- Lies flat between the end turns of one motor phase and those of the next, which are pressed down over it. Up to 400 V between them.
- All sizes are radii and angles about the motor's axis.
- End turns to cover: a ring from radius 67.2 to 81.5, and two bundles that run inward from it to radius 50.5, centred at 0 and 180 degrees and 56 degrees wide.
- Must stay open: the wires of later phases pass through lengthwise between radii 49 and 66.8, from 33 to 147 degrees and again opposite. So must the stator's bore, radius 48, through which the rotor goes in.
- An upright insulating strip, 0.3 mm thick with its outside at radius 67.2, lines the ring along those openings.
- The frame's bore is at radius 86.5. At the fan end, the outer of the two papers lies inside the rear shield, whose inside is at radius 85.
- Class F (155 C), varnished in place.
- 80,000 a year.

One flat piece can cover both the ring and the two bundles, so nothing has to be folded or lined up by hand. It is 0.3 mm aramid paper, which stands class F heat, cut in one stroke of a steel-rule die.

The outside radius is 82.5 mm, 1 mm past the end turns, 4 mm short of the frame and 2.5 mm short of the rear shield. Two tongues reach inward to radius 49, 1.5 mm past the bundles and 1 mm short of the bore. Each is 62 degrees wide, 3 degrees more than its bundle on either side, and still clears the passing wires, which begin at 33 degrees from the middle.

Between the tongues the openings stop at radius 66.9. The paper therefore lies over the edge of the upright strip, and no gap is left between the two where phases could touch.

The model, in FreeCAD:

```python
"""Phase paper. Covers a phase's end turns and both its belts, under the next phase."""

import math

import FreeCAD as App
import Part
from FreeCAD import Vector

STATOR_BORE_R = 48
TOOTH_TIP = 1
FILM_T = 0.3
HEAD_IN = 67.2
HEAD_OUT = 81.5
SLOT_TOP = STATOR_BORE_R + TOOTH_TIP


def polar(radius, angle):
    """The point at a radius and an angle in degrees from +x."""
    a = math.radians(angle)
    return Vector(radius * math.cos(a), radius * math.sin(a), 0)


def arc(radius, start, end):
    """An arc about the origin, counterclockwise from start to end."""
    return Part.Arc(
        polar(radius, start), polar(radius, (start + end) / 2), polar(radius, end)
    ).toShape()


# The opening: the bore, widened to the heads over a sector at +y and at -y
window_r = HEAD_IN - FILM_T
edges = []
for middle in (90, 270):
    start, end = middle - 59, middle + 59
    edges += [
        Part.LineSegment(polar(SLOT_TOP, start), polar(window_r, start)).toShape(),
        arc(window_r, start, end),
        Part.LineSegment(polar(window_r, end), polar(SLOT_TOP, end)).toShape(),
        arc(SLOT_TOP, end, start + 180),
    ]
opening = Part.Face(Part.Wire(edges)).extrude(Vector(0, 0, FILM_T))

paper = Part.makeCylinder(HEAD_OUT + 1, FILM_T).cut(opening)

result = paper
Part.show(result)
```
